Please design the panel that closes one side of a robot's control cabinet and carries a flat laser scanner. The same panel should fit both sides, which makes 100 a year.

Coordinates start on the floor under the cabinet's middle: x outward, y along the robot, z up.

- Two columns, 31.75 mm square, have their outer faces at x = 236.5, y = ±189, each with M5 threads at z = 430 and 637.
- The neighbouring curved panels end 0.8 mm short of the corner line at x = 186, y = ±291.
- The base's top is at z = 383, the deck's top at z = 700. The deck's edge follows the panels' line, just inside them.
- The scanner's body is 56 wide and 50 high, centred at y = 0, z = 659, and passes through the panel. Its 72 mm square mount lies on the outside and takes 2.9 mm tapping screws at ±32 in y and ±18 in z.

Someone may lean on it. It comes off for service. Indoors, visible, painted.

The panel has to lie flat on two columns and then slant in to meet the curved panels. Two bends of about 32° in one sheet do that: a flat middle 412 mm long and two slanted ends of about 100 mm. The bends also stiffen the upright edges against someone leaning on them.

The bends lie at y = ±207 (`SIDE_END`) to clear the columns. These reach y = ±204.9, and the panel's inside is flat to ±206.0, which leaves 1.1 mm. With bends at ±205 it would be flat only to ±204.0 and ride on the columns' corners, about 0.2 mm off their faces. The price is a gap to the deck's edge that is up to 1 mm wider at the bends.

Aluminium 5052 sheet, 1.52 mm thick, is laser cut and bent at an inner radius of 2 mm. It needs no tooling, and powder coat gives the visible finish.

The panel runs from z = 384 to 700, so it laps over the deck's edge and stays 1 mm off the base. Its ends stop 0.8 mm short of the corner line, which leaves an even seam.

Four 5.5 mm holes match the columns, so four screws free it for service. The scanner's window is 57 × 53 mm, and four 3.4 mm holes around it take the mount's screws from inside. Holes and window are symmetrical in y, so the panel fits either side when turned round.

The part in CadQuery (millimetres):

```python
"""Side panel."""

import cadquery as cq

Z = cq.Vector(0, 0, 1)
RAIL_Y = (-189, 189)
DECK_Z = 700
CABINET_X = 238
CORNER = (186, 291)
SIDE_END = 207  # the bends, clear of the columns, which reach 204.9
PANEL_T = 1.52
PANEL_R = 2
PANEL_Z = 384
PANEL_GAP = 0.8
PANEL_SCREW_Z = (430, 637)
SIDE_LASER_Z = 659
SIDE_LASER = 56
CLEAR = {2.5: 2.9, 3: 3.4, 4: 4.5, 5: 5.5, 6: 6.6, 8: 9, 10: 11}


def side_points():
    """The panel's outline seen from above, with sharp bends."""
    bend = cq.Vector(CABINET_X, SIDE_END)
    slant = (cq.Vector(*CORNER) - bend).normalized()
    inward = Z.cross(slant) * PANEL_T
    end = cq.Vector(*CORNER) - slant * PANEL_GAP
    inner = bend + inward
    inner = inner + slant * ((CABINET_X - PANEL_T - inner.x) / slant.x)
    half = [(p.x, p.y) for p in (bend, end, end + inward, inner)]
    return half + [(x, -y) for x, y in half[::-1]]


MOUNT_SCREWS = [(y, SIDE_LASER_Z + z) for y in (-32, 32) for z in (-18, 18)]

# bent sheet: inside of the bends first, then the outside
panel = (
    cq.Workplane("XY", origin=(0, 0, PANEL_Z))
    .polyline(side_points())
    .close()
    .extrude(DECK_Z - PANEL_Z)
    .edges("|Z")
    .edges(">>X[-2]")
    .fillet(PANEL_R)
    .edges("|Z")
    .edges(">X")
    .fillet(PANEL_R + PANEL_T)
)

panel_screws = (
    cq.Workplane("YZ", origin=(CABINET_X, 0, 0))
    .pushPoints([(y, z) for y in RAIL_Y for z in PANEL_SCREW_Z])
    .circle(CLEAR[5] / 2)
    .extrude(-PANEL_T)
)
mount_screws = (
    cq.Workplane("YZ", origin=(CABINET_X, 0, 0))
    .pushPoints(MOUNT_SCREWS)
    .circle(CLEAR[3] / 2)
    .extrude(-PANEL_T)
)
laser_window = (
    cq.Workplane("YZ", origin=(CABINET_X, 0, SIDE_LASER_Z - 1))
    .rect(SIDE_LASER + 1, SIDE_LASER - 3)
    .extrude(-PANEL_T)
    .edges("|X")
    .fillet(3)
)

result = panel.cut(panel_screws).cut(mount_screws).cut(laser_window)
```
